- Running surface for the oil seal of a robot motor. Gearbox oil stands on one side, the motor's bearing on the other.
- Shaft seat: 18.515 mm across, of tempered steel too soft for a seal lip. It grows by another 0.013 to 0.025 mm when a pinion is pressed into the shaft beforehand.
- Datum: the shaft's shoulder, 20 mm across, where the seat ends. The seat is 8 mm long.
- Seal: 21 × 38 × 7, its body from 0.5 to 7.5 mm ahead of the shoulder and its lip about 5.5 mm ahead.
- Speed up to 4,000 rpm, both ways; warm oil.
- The seal is pushed on over the free end after the sleeve is in place.
- 4,000 a year.

At 4,000 rpm the lip rubs at 4.4 m/s, and on soft steel it would wear a groove. A separate ring lets me harden the track without hardening the whole shaft.

I turn it from 100Cr6 tube, harden it, grind the bore, give it a flash of copper and grind the outside last, so that the lip runs on hard steel and not on copper. The outside is 20.98 mm for the 21 mm seal. The bore is 18.5, which leaves a wall of 1.24 mm. On the swollen seat the grip is 0.03 to 0.04 mm; at most that stretches the ring by 0.04/18.5 × 206 GPa = 445 MPa, which hardened bearing steel bears.

The length is 8 mm, so the ring fills the seat up to the shoulder and covers the seal with 0.5 mm to spare at each end. Chamfers of 0.3 mm outside take off the sharp edge, and 0.2 mm inside start the ring on its seat. The outer ones are too small to lead the lip on: they start at 20.38 mm, and the free lip is about 20 mm across. So the seal must be pushed on over a thin fitting cone that covers the ring's front edge.

The model, in CadQuery:

```python
"""Seal sleeve."""

import cadquery as cq

EDGE = 0.3
SEAL_D = 21
SEAL_SLEEVE_L = 8
SEAL_SLEEVE_D = SEAL_D - 0.02
SEAL_SLEEVE_EDGE = 0.2
NOSE_D = 18.5


def ring(bore, d, length, inner=0, outer=0):
    """A ring, with chamfers on its inner and outer edges."""
    corners = [(bore + 2 * inner, 0), (d - 2 * outer, 0), (d, outer), (d, length - outer), (d - 2 * outer, length), (bore + 2 * inner, length), (bore, length - inner), (bore, inner)]
    return (
        cq.Workplane("XZ")
        .polyline([(across / 2, along) for across, along in corners])
        .close()
        .revolve(360, (0, 0), (0, 1))
    )


sleeve = ring(NOSE_D, SEAL_SLEEVE_D, SEAL_SLEEVE_L, SEAL_SLEEVE_EDGE, EDGE)

result = sleeve
```
